- Two of these, one on each side of a tray's side wall, steer a pull-out vial tray and keep it from tipping forward.
- Datum: floor z 0; outer face of the tray's wall y 0; x rearward from the front fixing holes.
- The wall reaches from y 0 to 2.5. A strip along its foot reaches out to y -2 and is 2 mm high.
- 3.6 mm floor holes at x 0 and 52: at y -6.3 for the outer guide, y 8.9 for the inner. M3 screws from below reach 5 mm above the floor.
- The inner guide lies under the tray, in a hollow 8 mm high.
- Room lengthwise: x -82 to 85.
- The floor's front edge is at x -8. Further forward, only the rim of the base comes up to z 0, at about x -66.
- The user pushes the tray in from the front without aiming. Loaded, it weighs under 10 N.
- Number needed: 3,000 a year.

One part should serve on both sides of the wall, the second simply turned round. Its section is constant, so it is extruded in 6063, then sawn, drilled and tumbled.

The section is 10 x 6 mm with a step 2 mm deep and 2.4 mm high under one edge. The lip above it covers the tray's 2 mm strip with 0.4 mm to spare and holds it down. The lips stand 0.3 mm outside and 0.4 mm inside the wall. At 6 mm high, the guide takes the screws' full 5 mm and stays 2 mm below the tray's hollow.

Both ends are cut at 60 degrees, with the lip on the short side. A pair therefore opens from a 3.2 mm slot to 23 mm over its first 17 mm, and the wall finds its way in.

There are three M3 holes, 52 mm apart. Turned either way, the guide has one over each floor hole; the third stays empty. They lie in the middle of the 8 mm foot.

CAD program (OpenSCAD, mm):

```openscad
// Tray guide. The mitred ends of the pair make a funnel.
// Origin: on the floor, at the middle hole's x and in the middle of the 10 mm width.
// It lies at the brief's y -5.3 for the outer guide, and at y 7.9 for the inner one, which is turned round.

$fn = 96;

GUIDE_L = 142;
GUIDE_W = 10;
GUIDE_H = 6;
GUIDE_MITRE = 60;
GUIDE_HOLES = [[-52, -1], [0, -1], [52, -1]];
HOLE_D = 3;
eps = 0.01;

GUIDE_SECTION = [
    for (p = [[0, 0], [GUIDE_W - 2, 0], [GUIDE_W - 2, 2.4], [GUIDE_W, 2.4], [GUIDE_W, GUIDE_H], [0, GUIDE_H]])
        [p[0] - GUIDE_W / 2, p[1]]
];

flare = GUIDE_W / 2 * tan(GUIDE_MITRE);

module holes(d, depth, at) {
    for (p = at)
        translate([p[0], p[1], -eps])
            cylinder(d = d, h = depth + 2 * eps);
}

module mitred_outline() {
    polygon([
        for (p = [[-1, -1], [1, -1], [1, 1], [-1, 1]])
            [p[0] * (GUIDE_L / 2 - p[1] * flare), p[1] * GUIDE_W / 2]
    ]);
}

module guide() {
    difference() {
        intersection() {
            rotate([90, 0, 90])
                linear_extrude(height = 2 * GUIDE_L, center = true)
                    polygon(GUIDE_SECTION);
            translate([0, 0, -eps])
                linear_extrude(height = GUIDE_H + 2 * eps)
                    mitred_outline();
        }
        holes(HOLE_D, GUIDE_H, GUIDE_HOLES);
    }
}

guide();
```
